Swinging through 60° on a cross shaft, this arm carries the rim gauge of a wheel truing stand. Take the axis of the 12.7 mm shaft, to which it is fixed, and the middle plane as datum. The gauge's 4 mm base plate is welded on 266 mm out, tilted 9°, and its 7.9 mm adjusting screw crosses the arm 256 mm out. On the other side of the shaft, a horizontal stop screw with a rounded tip bears on the arm 22 mm below the axis; a separate 4 mm rib will back that area. A spring of 3 mm wire hooks over the left edge 81 mm out and must not slide outward. Ears 125 mm apart hold the shaft, less 23.8 mm on the left for a sleeve and 3 mm of shift each way. The stand may be lifted by the gauge with 65 N. We need 2,400 a year.

Lifting the stand puts 65 N × 266 mm = 17 Nm on the arm at its shaft. A bent channel carries that with little weight: 3 mm sheet with flanges about 21 mm deep sees under 30 N/mm² just beyond the shaft.

It tapers from 70 mm wide at the shaft to 39 mm at the gauge. The wide end puts the two shaft welds far apart, which resists twisting. The flanges have half-round seats 13.1 mm across, open toward the web's side; the shaft slides in endways between them and the tail before welding.

The web continues as a 23 mm wide tail. It wraps 70° round the shaft and runs straight for 29 mm, giving the stop screw a flat face. A 12 mm tab on the left flange, centred 93 mm out, blocks the spring's hook. An 11 mm hole passes the gauge screw.

The sheet is S355 in a cold-forming grade, because the inside bend radii are one thickness. It is laser cut, press-braked, welded and powder coated.

The model, in CadQuery:

```python
"""Arm."""

from math import atan2, cos, degrees, radians, sin, tan
import cadquery as cq

INCH = 25.4
THIN, THICK = 3, 4  # sheet; flanges are bent to an inside radius of one thickness
MAIN_D = INCH / 2
ARM_L = 266
ARM_ROOT_W = 70
ARM_HEAD_W = 39
ARM_TOP, ARM_EDGE = MAIN_D / 2 + THIN, -11.5
ARM_STEP_Y, ARM_STEP_Z = -4.5, 245.5
TAIL_W, TAIL_L, TAIL_BEND = 23, 29, 70
TAB_Z, TAB_W, TAB_L = 93, 12, 12
HEAD_TILT = 9
SPACER_L = 8
FINGER_Z = -THICK - SPACER_L - THIN / 2
WEB_PASS = 11


def outline(*corners):
    """A face through corners (x, y), or (x, y, radius) where they are rounded."""
    points = [c[:2] for c in corners]
    face = cq.Sketch().polygon(points + points[:1])
    for x, y, radius in (c for c in corners if len(c) == 3):
        face = face.reset().vertices(cq.selectors.NearestToPointSelector((x, y, 0))).fillet(radius)
    return face.reset()


ARM_TAPER = degrees(atan2((ARM_ROOT_W - ARM_HEAD_W) / 2, ARM_L))


def arm_block(inset):
    """The tapered bar of which the arm is the skin."""
    half = [(ARM_ROOT_W / 2 - inset - z * tan(radians(ARM_TAPER)), z) for z in (2 * ARM_EDGE, ARM_L + 10)]
    return (
        cq.Workplane("XZ", origin=(0, ARM_TOP - inset, 0))
        .polyline(half + [(-x, z) for x, z in half[::-1]])
        .close()
        .extrude(ARM_TOP - ARM_EDGE)
        .faces(">Y")
        .edges("not |X")
        .fillet(2 * THIN - inset)
    )


flat, web_start = ARM_TOP - 2 * THIN, MAIN_D / 2 + 1
tip = ARM_L + (ARM_TOP - ARM_STEP_Y) * tan(radians(HEAD_TILT))
flange = cq.Location((-ARM_ROOT_W / 2, ARM_EDGE, 0), (0, 1, 0), ARM_TAPER) * cq.Location((0, 0, TAB_Z))

side = outline(
    (ARM_TOP, web_start),
    (ARM_TOP, ARM_L),
    (flat, ARM_L),
    (ARM_STEP_Y, tip),
    (ARM_STEP_Y, ARM_STEP_Z + 2, 2),
    (ARM_EDGE, ARM_STEP_Z - 2, 4),
    (ARM_EDGE, ARM_EDGE, -ARM_EDGE - 1),
    (0, ARM_EDGE),
    (0, web_start),
).circle(MAIN_D / 2 + 0.2, mode="s")
arm = (
    arm_block(0)
    .cut(arm_block(THIN))
    .intersect(cq.Workplane("YZ").placeSketch(side).extrude(ARM_ROOT_W, both=True))
)

# the tail wraps round the shaft and rests on the stop screw
bend = radians(-TAIL_BEND)
inner, outer = MAIN_D / 2, MAIN_D / 2 + THIN
run_y, run_z = TAIL_L * sin(bend), -TAIL_L * cos(bend)
tail = (
    cq.Workplane("YZ", origin=(-TAIL_W / 2, 0, 0))
    .moveTo(inner, web_start)
    .lineTo(inner, 0)
    .threePointArc(
        (inner * cos(bend / 2), inner * sin(bend / 2)),
        (inner * cos(bend), inner * sin(bend)),
    )
    .lineTo(inner * cos(bend) + run_y, inner * sin(bend) + run_z)
    .lineTo(outer * cos(bend) + run_y, outer * sin(bend) + run_z)
    .lineTo(outer * cos(bend), outer * sin(bend))
    .threePointArc((outer * cos(bend / 2), outer * sin(bend / 2)), (outer, 0))
    .lineTo(outer, web_start)
    .close()
    .extrude(TAIL_W)
)
arm = arm.union(tail)

# a tab keeps the spring's hook from sliding along
gap = cq.Workplane("XY").box(4 * THIN, 5 * THIN, TAB_W + 2 * THIN)
tab = (
    cq.Workplane("XY", origin=(0, 0, -TAB_W / 2))
    .placeSketch(
        outline((0, 3 * THIN), (0, 0, 2 * THIN), (TAB_L, 0), (TAB_L, THIN), (THIN, THIN, THIN), (THIN, 3 * THIN))
    )
    .extrude(TAB_W)
    .edges("|Y")
    .edges(">X")
    .fillet(5)
)
arm = arm.cut(gap.val().moved(flange)).union(tab.val().moved(flange))

# for the gauge's adjusting screw
finger_z = ARM_L + (FINGER_Z + THICK) / cos(radians(HEAD_TILT)) - 0.3
arm = arm.cut(cq.Workplane("XZ", origin=(0, ARM_TOP, finger_z)).circle(WEB_PASS / 2).extrude(THIN))

result = arm
```
